One open tube end on our hoist needs closing, and the closure must also work as a switch target. The tube is steel, lies level, and measures 50 wide by 60 high with 5 mm walls and 8 mm outside corners.

An inductive switch, 12 mm in diameter, looks squarely at the tube's end on its vertical centre line. Its face stands 8 mm from the cut end and it senses steel at up to 4 mm. The tube comes down past it. The switch should trip when its axis is 2 mm above the tube's underside, and must stay tripped for the last 40 mm of movement: 20 mm down to the hoist's buffers, and up to 20 mm more as they compress.

The part never comes off. It is painted along with the tube. Quantity is 30 a year.

The switch sets both the material and the thickness. It senses steel, and its face is 8 mm from the tube's end with a reach of 4 mm, so the plate has to be more than 4 mm thick and must not touch. At 5 mm it leaves a 3 mm gap. I laser-cut it from S235 and weld it on.

The outline is 46 x 56 mm with 6 mm corners, 2 mm inside the tube all round, which leaves a step for the weld. It also puts the lower edge 2 mm above the tube's underside, exactly where the switch should trip.

After another 40 mm, with the buffers fully pressed, the switch's axis is 42 mm above the underside and the top of its face 48 mm. The plate reaches to 58, so the switch stays covered. The face has no holes that could make the signal flicker.

The part in CadQuery (millimetres):

```python
"""Crosspiece cap. Its back, z = 0, lies on the tube's cut end; y points up, from the tube's axis, 30 above its underside."""

import cadquery as cq

BEAM_CAP_T = 5
SMALL_R = 8
COLUMN = 50
CROSS_H = 60

# target of the lower limit switch
cap = (
    cq.Workplane("XY")
    .rect(COLUMN - 4, CROSS_H - 4)
    .extrude(BEAM_CAP_T)
    .edges("|Z")
    .fillet(SMALL_R - 2)
)

result = cap
```
